Wanted: a wheel for a solar toy car of about 25 g, four to a car, 800,000 a year. It should look like a car's wheel with its tyre. Datum: the end of the axle, on its axis.

1. The axle is a plain 2 mm steel wire with a 0.3 mm chamfer. Its centre runs 15 mm above the floor.
2. A pupil pushes the wheel on by hand until it stops, and all four must stop at the same depth.
3. Inboard, a collar 5 mm across begins 5.8 mm from the axle's end at the tightest corner, 7.1 mm on the front axle, and mustn't be touched.
4. On one corner a pinion's end stands 6.5 mm inboard, between 9 and 14.4 mm from the axis. Keep 1.5 mm clear.
5. Nothing may stand more than 4.3 mm outboard of the axle's end, for the car may be 70 mm wide at most.
6. It drives with up to 0.48 mN m and carries 27.5 N when a hand leans on the motor.

I mould tyre and rim as one piece in PP, which is light, and tough enough not to crack on a press fit.

The bore is 5.5 mm deep and ends in a seat for the axle's chamfer, so every wheel stops alike, 0.3 mm short of the collar at the tightest corner. It reaches past the middle of the tread, so the floor's push falls within it. Five ribs, 0.4 mm wide and 0.09 mm tight, grip the wire between flutes. I estimate a push of 65 N. The tread's inner edge lies 4.6 mm inboard, which leaves the pinion 1.9 mm.

The tread has four rows of 80 blocks. Its mould parts in the middle: the inner rows stand at 15 mm radius and the outer ones at 14.7 mm, below the inner grooves' floor, so nothing is undercut. Behind the 1.2 mm face, six thin curved ribs run from hub to rim, one behind each spoke. Windows, dimples and slanted sipes give it the look of a car's wheel.

The part in build123d (millimetres):

```python
"""Wheel. z = 0 is the middle of the tread, and the face looks to +z; the axle's end, the brief's datum, stops at z = 0.6."""

from math import radians, tan
from build123d import *

DRAFT = 1
AXLE_D = 2
AXLE_CHAMFER = 0.3
PRESS_BORE = 1.91  # over the crush ribs, 0.09 tight on the bare axle
FLUTE_D, CRUSH_RIB_ROOT_R = 2.3, 0.06  # only the narrow ribs touch the axle; they give, so a hand presses each hub on and none crazes
WHEEL_RIBS = (5, 0.4)
LEAD_IN = 0.3  # at the mouths of pressed bores
WHEEL_R, TREAD_W = 15, 8
TREAD_BLOCKS, TREAD_DEPTH, GROOVE_W, GROOVE_FLANK = 80, 0.25, 0.5, 65
INNER_ROW_W = 1.8
OUTER_ROW_R = 14.7  # the outer rows lie under the inner rows' grooves, so the tread has no undercut
RIM_INSIDE_R, RIM_FILLET, SHOULDER_R = 13.5, 1.4, 0.4
WHEEL_WALL = 1.2
FACE_R, FACE_RISE = 11.7, 0.8
BEAD_R, BEAD_RISE, FACE_TAPER = 12.4, 0.3, 0.1
SPOKES, SPOKE_W = 6, 2.2
SPOKE_INNER_R, SPOKE_OUTER_R = 5, 9.9
SPOKE_CORNER_R, SPOKE_DRAFT, SPOKE_EDGE = 0.8, 8, 0.15
DIMPLE_D, DIMPLE_AT = 1.1, 3.8
CAP_GROOVE_R, CAP_GROOVE_W, DECOR_DEPTH = 1.8, 0.7, 0.3
CAP_DISH_DEPTH = 0.15
SIPES, SIPE_AT, SIPE_L, SIPE_W, SIPE_DEPTH, SIPE_SLANT = 40, 13.5, 1.8, 0.4, 0.15, 40
HUB_D, HUB_PROUD, HUB_FILLET = 5, 0.9, 0.3
HUB_BORE_DEPTH = 5.5  # to the seat that the axle's end and chamfer stop on, past the tread's middle
HUB_RELIEF_D, HUB_FLOOR_T = 1.1, 1  # cores the hub into the web, against sink
RIB_T = 0.9
RIB_CURVE = ((2, -0.6), (4, 1.3), (8, 2.2), (11.8, 0.9), (13.7, -2.8))  # (radius, z) of the ribs' free edge
FACE_Z = TREAD_W / 2 + FACE_RISE
WEB_Z = FACE_Z - WHEEL_WALL
HUB_END_Z = -TREAD_W / 2 - HUB_PROUD
DOWN = (Align.CENTER, Align.CENTER, Align.MAX)


def bore_flutes(ribs, low, high, flute_d=FLUTE_D):
    """Flutes along a pressed bore, which leave its crush ribs standing."""
    count, width = ribs
    with BuildPart(mode=Mode.PRIVATE) as flutes:
        with BuildSketch(Plane.XY.offset(low)) as sectors:
            Circle(flute_d / 2)
            with PolarLocations(0, count):
                Rectangle(flute_d, width, align=(Align.MIN, Align.CENTER), mode=Mode.SUBTRACT)
            fillet(sectors.vertices().filter_by(lambda v: Vector(v.X, v.Y).length > flute_d / 4), CRUSH_RIB_ROOT_R)
        extrude(amount=high - low)
    return flutes.part


def wheel_rib():
    """One rib along +x, behind a spoke; it thins toward its free edge."""
    (hub_r, _), (rim_r, low) = RIB_CURVE[0], RIB_CURVE[-1]
    thin = RIB_T / 2 - (WEB_Z - low) * tan(radians(DRAFT))
    with BuildPart(mode=Mode.PRIVATE) as rib:
        with BuildSketch(Plane.XZ):
            with BuildLine():
                Spline(*RIB_CURVE)
                Polyline(RIB_CURVE[-1], (rim_r, WEB_Z), (hub_r, WEB_Z), RIB_CURVE[0])
            make_face()
        extrude(amount=RIB_T, both=True)
        with BuildSketch(Plane.YZ):
            Polygon((-thin, low), (thin, low), (RIB_T / 2, WEB_Z), (-RIB_T / 2, WEB_Z), align=None)
        extrude(amount=WHEEL_R, mode=Mode.INTERSECT)
    return rib.part


def tread_grooves():
    """One groove in each of the tread's four rows, each half a pitch from the next; they open away from the tread's middle."""
    half, grooves = TREAD_W / 2, []
    rows = ((-half, -INNER_ROW_W, OUTER_ROW_R), (-INNER_ROW_W, 0, WHEEL_R), (INNER_ROW_W, 0, WHEEL_R), (half, INNER_ROW_W, OUTER_ROW_R))
    for row, (mouth, end, crest) in enumerate(rows):
        length = abs(end - mouth)
        with BuildPart(mode=Mode.PRIVATE) as groove:
            with BuildSketch():
                Trapezoid(GROOVE_W + TREAD_DEPTH, 2 * (TREAD_DEPTH + length * tan(radians(DRAFT))), GROOVE_FLANK, rotation=90)
            extrude(amount=length, taper=DRAFT)
        grooves.append(Rot(0, 0, (row + 1) * 180 / TREAD_BLOCKS) * Pos(crest, 0, mouth) * Rot(180 * (mouth > 0), 0, 0) * groove.part)
    return grooves


half, side_z, slope = TREAD_W / 2, TREAD_W / 2 - WHEEL_WALL, tan(radians(DRAFT))
outer_w = half - INNER_ROW_W
inner_edge_r, outer_edge_r = WHEEL_R - INNER_ROW_W * slope, OUTER_ROW_R - outer_w * slope
rim_top_r = RIM_INSIDE_R - (half + side_z) * slope
hub_root_r = HUB_D / 2 + (WEB_Z - HUB_END_Z) * slope
shoulder_z, floor_z = HUB_END_Z + HUB_BORE_DEPTH, FACE_Z - HUB_FLOOR_T
seat_r = AXLE_D / 2 - AXLE_CHAMFER
seat_z = shoulder_z + seat_r - PRESS_BORE / 2
rib, grooves, flutes = wheel_rib(), tread_grooves(), bore_flutes(WHEEL_RIBS, HUB_END_Z, seat_z)
with BuildPart() as wheel:
    # hub, web, side wall and rim
    with BuildSketch(Plane.XZ) as section:
        Polygon(
            (0, floor_z), (HUB_RELIEF_D / 2 - (floor_z - shoulder_z) * slope, floor_z), (HUB_RELIEF_D / 2, shoulder_z),
            (seat_r, shoulder_z), (PRESS_BORE / 2, seat_z), (PRESS_BORE / 2, HUB_END_Z + LEAD_IN), (PRESS_BORE / 2 + LEAD_IN, HUB_END_Z),
            (HUB_D / 2, HUB_END_Z), (hub_root_r, WEB_Z), (FACE_R - WHEEL_WALL, WEB_Z), (FACE_R - WHEEL_WALL / 4, side_z), (rim_top_r, side_z),
            (RIM_INSIDE_R, -half), (outer_edge_r, -half), (OUTER_ROW_R, -INNER_ROW_W), (inner_edge_r, -INNER_ROW_W), (WHEEL_R, 0),
            (inner_edge_r, INNER_ROW_W), (OUTER_ROW_R, INNER_ROW_W), (outer_edge_r, half), (BEAD_R, half),
            (BEAD_R - BEAD_RISE, half + BEAD_RISE), (FACE_R + FACE_TAPER, half + BEAD_RISE), (FACE_R, FACE_Z), (0, FACE_Z), align=None)
        fillet(section.vertices().sort_by_distance((rim_top_r, side_z, 0))[0], RIM_FILLET)
        fillet(section.vertices().sort_by_distance((hub_root_r, WEB_Z, 0))[0], HUB_FILLET)
        fillet(section.vertices().sort_by_distance((outer_edge_r, half, 0))[0], SHOULDER_R)
    revolve(axis=Axis.Z)
    add(flutes, mode=Mode.SUBTRACT)
    # ribs behind the spokes
    with PolarLocations(0, SPOKES, start_angle=180 / SPOKES):
        add(rib)
    # windows between the spokes
    with BuildSketch(Plane.XY.offset(FACE_Z)) as windows:
        Circle(SPOKE_OUTER_R)
        RegularPolygon(SPOKE_INNER_R, SPOKES, major_radius=False, rotation=180 / SPOKES, mode=Mode.SUBTRACT)
        with PolarLocations(0, SPOKES, start_angle=180 / SPOKES):
            Rectangle(FACE_R, SPOKE_W, align=(Align.MIN, Align.CENTER), mode=Mode.SUBTRACT)
        fillet(windows.vertices(), SPOKE_CORNER_R)
    extrude(amount=-WHEEL_WALL, taper=SPOKE_DRAFT, mode=Mode.SUBTRACT)
    chamfer(wheel.edges().group_by(Axis.Z)[-1], SPOKE_EDGE)
    # wheel nuts and hub cap, sunk in the face
    with BuildSketch(Plane.XY.offset(FACE_Z)):
        Circle(CAP_GROOVE_R + CAP_GROOVE_W / 2)
        Circle(CAP_GROOVE_R - CAP_GROOVE_W / 2, mode=Mode.SUBTRACT)
        with PolarLocations(DIMPLE_AT, SPOKES):
            Circle(DIMPLE_D / 2)
    extrude(amount=-DECOR_DEPTH, mode=Mode.SUBTRACT)
    with Locations((0, 0, FACE_Z)):
        Cone(DIMPLE_D / 2 - CAP_DISH_DEPTH, DIMPLE_D / 2, CAP_DISH_DEPTH, align=DOWN, mode=Mode.SUBTRACT)
    # sipes in the side wall
    with BuildSketch(Plane.XY.offset(half)):
        with PolarLocations(SIPE_AT, SIPES):
            Rectangle(SIPE_L, SIPE_W, rotation=-SIPE_SLANT)
    extrude(amount=-SIPE_DEPTH, mode=Mode.SUBTRACT)
    # tread
    with PolarLocations(0, TREAD_BLOCKS):
        add(grooves, mode=Mode.SUBTRACT)

result = wheel.part
```
